Owners look through this piece to see how full their pool robot's debris canister is, and lift the canister by the handle on it, with up to 45 N. In mm, x forward, y left, z up from the pool floor: it fills an opening in the body from x -78 to 150 and y ±122, flush with the crowned skin, and leaves room for a round outlet boss of 99 diameter at x -69. An inner frame with hinge and latch is screwed on below at x -13, y ±90, z 273 and x 114.5, y ±62, z 245.5. The U-shaped handle is 9 thick. Folded, its arms lie flush at y ±97 to ±110, and its 28 wide bar arches over the outlet boss; it turns on 3 mm pins at x 54, z 259.5 and must stop upright. A spring in each hub folds it, and presses a leg up against the lid's underside at x 27 to 30, z 258.4. A hook on each hub reaches down through the lid, 23.3 from the pivot, and locks the canister into the body while the handle is folded. Sun, chlorinated water, 30,000 a year.

It has to be clear and stand being lifted and dropped, so I choose polycarbonate over brittle acrylic, moulded in a polished tool. It has to be a UV-stabilised grade, as plain polycarbonate yellows and turns brittle in the sun. The wall is 2.5 mm and follows the body's crown, with a gap of 0.4 mm to the opening.

The handle lies in a well 9.1 mm deep, moulded into the lid, so its arms lie flush when it is folded. Each pin bears in both walls of the well's side channel. With 45 N on two pins, the pressure is 22.5 / (3 x 2 x 2.5) = 1.5 MPa. Ribs in the channel stop the raised handle upright. The channel's floor is cut away round the pivot, so that the hub and its hook can turn.

Four cups sink the screws for the inner frame below the surface. Ribs under the front part stiffen the wide, shallow skin. Four 3 mm holes near the edges serve as air vents. The two rear ones lie at x -70, which leaves a rim of 2 mm to the lid's rear edge. At x -72.4 they would break through that edge by 0.3 mm and leave sharp points there.

The model, in build123d:

```python
"""Lid."""

import math
from functools import cache
from build123d import *

DRAFT = 0.7  # degrees, on every moulded wall that has no other
WALL = 2.5
SMALL_HOLE = 3.3
PIN_FREE = 3.3
HULL = [(173, 85, 162.5, 125, 85, 150, 85), (172, 125, 161.5, 125, 125, 148.5, 125), (169.5, 165, 159, 124, 164, 145.5, 163),
        (159.5, 202, 150.5, 123, 198, 138, 194), (140, 234, 133, 122, 227, 123, 216), (108, 257, 103, 123, 248, 96, 232),
        (62, 274, 59, 124, 263, 57, 244), (5, 281, 5, 124, 269, 5, 251), (-50, 280, -49, 122, 270, -47, 252),
        (-100, 272, -94, 119, 264, -84, 247), (-139, 255, -121, 116, 250, -101, 238), (-153, 228, -131, 115, 227, -106, 223),
        (-140, 193, -122, 115, 199, -101, 202), (-113, 165, -101, 118, 171, -85, 178), (-65, 139, -61, 123, 143, -54, 153),
        (-5, 119, -4, 128, 122, -1, 128), (60, 100, 60, 130, 102, 61, 108)]
FLANK, FLANK_RADII = (50, 144, 76), (960, 2400)  # the side panels' widest point; their radii in plan and upright
PUMP_X = -69
NOZZLE_R = 49.5
LID = [(-78, 0), (-72, 116.5, 2), (30, 121.5, 900), (136, 117.5, 27), (150, 71, 4), (132.5, 59, 8), (131, 0)]
WELL = [(-58.7, 0), (-58.7, 111, 22), (69, 111, 2), (69, 96.3, 2), (-28.6, 96.3, 14), (-28.6, 54, 4), (18.6, 34, 9), (18.6, 0)]  # the handle lies in it
HANDLE_PIVOT = (54, 259.5)
WELL_DEPTH = 9.1
HANDLE_SPRING_SEAT = 258.4
LID_SCREWS = [(-13, 90.2, 273), (114.5, 62, 245.5)]  # x, y, seat
SIDE = Plane.XZ


def both(half, axis=1):
    """A whole outline from the half that begins and ends on its middle line."""
    other = [tuple(-v if k == axis else v for k, v in enumerate(p)) for p in half[-2:0:-1]]
    whole = [*half, *other]
    return [p for k, p in enumerate(whole) if p[axis] or len(p) > 2 or whole[k - 1][1 - axis] != p[1 - axis]]


def rectangle(x0, x1, y0, y1, r=0):
    return [(x0, y0, r), (x1, y0, r), (x1, y1, r), (x0, y1, r)]


def grown(corners, grow):
    """The corners (x, y, radius) of an outline that is moved outward by grow."""
    points, moved = [Vector(c[0], c[1]) for c in corners], []
    hand = math.copysign(1, sum(a.cross(b).Z for a, b in zip(points, points[1:] + points[:1])))
    for k, p in enumerate(points):
        a, b = (p - points[k - 1]).normalized(), (points[(k + 1) % len(points)] - p).normalized()
        p += Vector(a.Y + b.Y, -a.X - b.X) * (hand * grow / (1 + a.dot(b)))
        moved.append((p.X, p.Y, max(corners[k][2] + grow * math.copysign(1, a.cross(b).Z * hand), 0.3) if len(corners[k]) > 2 and corners[k][2] else 0))
    return moved


def outline(corners, grow=0.0, z=0.0):
    """A closed wire through corners (x, y, radius), moved outward by grow."""
    corners, bends = grown(corners, grow), []
    points = [Vector(x, y, z) for x, y, _ in corners]
    for k, p in enumerate(points):
        a, b, r = (p - points[k - 1]).normalized(), (points[(k + 1) % len(points)] - p).normalized(), corners[k][2]
        turn = math.atan2(a.cross(b).Z, a.dot(b))
        reach = r * math.tan(abs(turn) / 2)
        bends.append((p - a * reach, p + (b - a).normalized() * (r / math.cos(turn / 2) - r), p + b * reach) if r else (p,))
    edges = []
    for bend, following in zip(bends, bends[1:] + bends[:1]):
        edges += [Edge.make_three_point_arc(*bend)] if len(bend) > 1 else []
        edges.append(Edge.make_line(bend[-1], following[0]))
    return Wire(edges)


def prism(corners, z0, z1, draft=DRAFT, grow=0.0, true_at=None, at=Plane.XY):
    """The outline from z0 to z1, narrowing that way by its draft; it has its own size at true_at (z0)."""
    lean = math.tan(math.radians(draft)) * math.copysign(1, z1 - z0)
    first, last = (at * outline(corners, grow - lean * (z - (z0 if true_at is None else true_at)), z) for z in (z0, z1))
    return Solid.make_loft([first, last], ruled=True) if draft else Solid.extrude(Face(first), at.z_dir * (z1 - z0))


def post(d, z0, z1, centre=(0, 0), draft=DRAFT, at=Plane.XY):
    """A round boss or core pin: d across at z0, narrowing toward z1."""
    base, height = at * Location((*centre, z0), (0 if z1 > z0 else 180, 0, 0)), abs(z1 - z0)
    if not draft:
        return Solid.make_cylinder(d / 2, height, Plane(base))
    return Solid.make_cone(d / 2, d / 2 - height * math.tan(math.radians(draft)), height, Plane(base))


def bore(d, z0, z1, centre=(0, 0), at=Plane.XY):
    return post(d, z0, z1, centre, 0, at)


def across(d, y0, y1, centre, draft=0):
    """A round along y, at centre (x, z)."""
    return post(d, -y0, -y1, centre, draft, SIDE)


def block(x0, x1, y0, y1, z0, z1):
    return Solid.make_box(abs(x1 - x0), abs(y1 - y0), abs(z1 - z0), Plane((min(x0, x1), min(y0, y1), min(z0, z1))))


def paired(*shapes):
    return [*shapes, *(s.mirror(Plane.XZ) for s in shapes)]


def half_width(x, z):
    return FLANK[1] - (x - FLANK[0]) ** 2 / (2 * FLANK_RADII[0]) - (z - FLANK[2]) ** 2 / (2 * FLANK_RADII[1])


@cache
def crown(depth=0.0, bevelled=False):
    """The body's profile, crowned across its width, depth under the skin."""
    middle = [Vector(r[0], 0, r[1]) for r in HULL]
    inner = [Vector(*r[2:5]) for r in HULL]
    outer = [Vector(r[5], half_width(r[5], r[6]), r[6]) for r in HULL]
    knots = [0.0]
    for a, b in zip(inner, inner[1:]):
        knots.append(knots[-1] + (b - a).length)
    rows = []
    for k, (m, a, b) in enumerate(zip(middle, inner, outer)):
        run = lambda row: (row[min(k + 1, len(row) - 1)] - row[k]).normalized() + (row[k] - row[k - 1]).normalized() if 0 < k < len(row) - 1 else row[k or 1] - row[(k or 1) - 1]
        band = Vector(2 * (a.X - m.X), a.Y, 2 * (a.Z - m.Z)).cross(run(inner)).normalized()
        bevel = (b - a).cross(run(inner)).normalized() if bevelled else band
        rows.append((m - Vector(0, 1, 0).cross(run(middle)).normalized() * depth, a - (band + bevel) * (depth / (1 + band.dot(bevel))), b - bevel * depth + (b - a).normalized() * 4))
    curves = [[r[k] for r in rows] for k in range(3 if bevelled else 2)]
    curves.append([Vector(p.X, 165, p.Z) for p in curves[-1]])
    ring = lambda row, side: Wire([e := Edge.make_spline([Vector(p.X, side * p.Y, p.Z) for p in row], parameters=knots), Edge.make_line(e @ 1, e @ 0)])
    faces = Shell.make_loft([ring(curves[1], -1), ring(curves[0], 1), ring(curves[1], 1)]).faces()
    for side in (1, -1):
        faces += [*Shell.make_loft([ring(row, side) for row in curves[1:]], ruled=True).faces(), Face(ring(curves[-1], side))]
    return Solid(Shell(faces)).fix()


def lid_plan(grow, z0=195):
    return prism(both(LID), 300, z0, 0.8, grow, true_at=260)


@cache
def lid_form(depth=0.0):
    """What lies under the lid and its well, depth under their outside."""
    well = prism(both(WELL), 300, 235, 1, depth, true_at=268) - crown(WELL_DEPTH + depth)
    return (crown(depth) - well).solid()


@cache
def make_lid():
    hx, hz = HANDLE_PIVOT
    cups = [post(9.4, z - 2.2, z + 12, (x, y), -DRAFT) for x, y, z in LID_SCREWS]
    stop = prism([(hx + 10.45, 96), (hx + 12.4, 96), (hx + 9.6, 111.3), (hx + 7.65, 111.3)], 248, 270, true_at=265)  # the raised handle leans on it
    stop += [prism(rectangle(hx + gap, 70, y - 0.8, y + 0.8), 248, 270, true_at=260) for gap, y in ((10.6, 100.8), (9.6, 106.4))]
    spring_seat = prism(rectangle(hx - 27, hx - 22, 98.5, 108.5), HANDLE_SPRING_SEAT, 263, -DRAFT)
    ribs = [prism([(70, 111.4), (129, 110, 20), (139.5, 76), (138, 75.6), (127.9, 108.5, 18.5), (70, 109.9)], 200, 275, -0.55, true_at=243), prism(rectangle(70, 112, 94, 95.5), 200, 275, -0.55, true_at=250)]
    with BuildPart() as lid:
        add(lid_plan(0) & lid_form())
        add(paired(stop & crown(0.2)))
        add(lid_form(WALL) - [*paired(*cups, spring_seat), *(Compound(paired(*ribs)) - crown(WALL + 4.5)).solids()], mode=Mode.SUBTRACT)
        add(post(2 * NOZZLE_R + 1.6, 255, 300, (PUMP_X, 0), -DRAFT), mode=Mode.SUBTRACT)
        add(paired(block(hx - 24, hx + 7, 96.9, 110.6, 240, 270)), mode=Mode.SUBTRACT)  # way for the handle's hub and hook
        add(paired(across(PIN_FREE, 92, 116, HANDLE_PIVOT)), mode=Mode.SUBTRACT)
        add(paired(*(post(6.4, z, z + 12, (x, y), -DRAFT) + bore(SMALL_HOLE, z - 4, z + 1, (x, y)) for x, y, z in LID_SCREWS)), mode=Mode.SUBTRACT)
        add(paired(bore(3, 260, 290, (-70, 88)), bore(3, 200, 230, (144.5, 76))), mode=Mode.SUBTRACT)  # air vents
    return lid.part


result = make_lid()
```
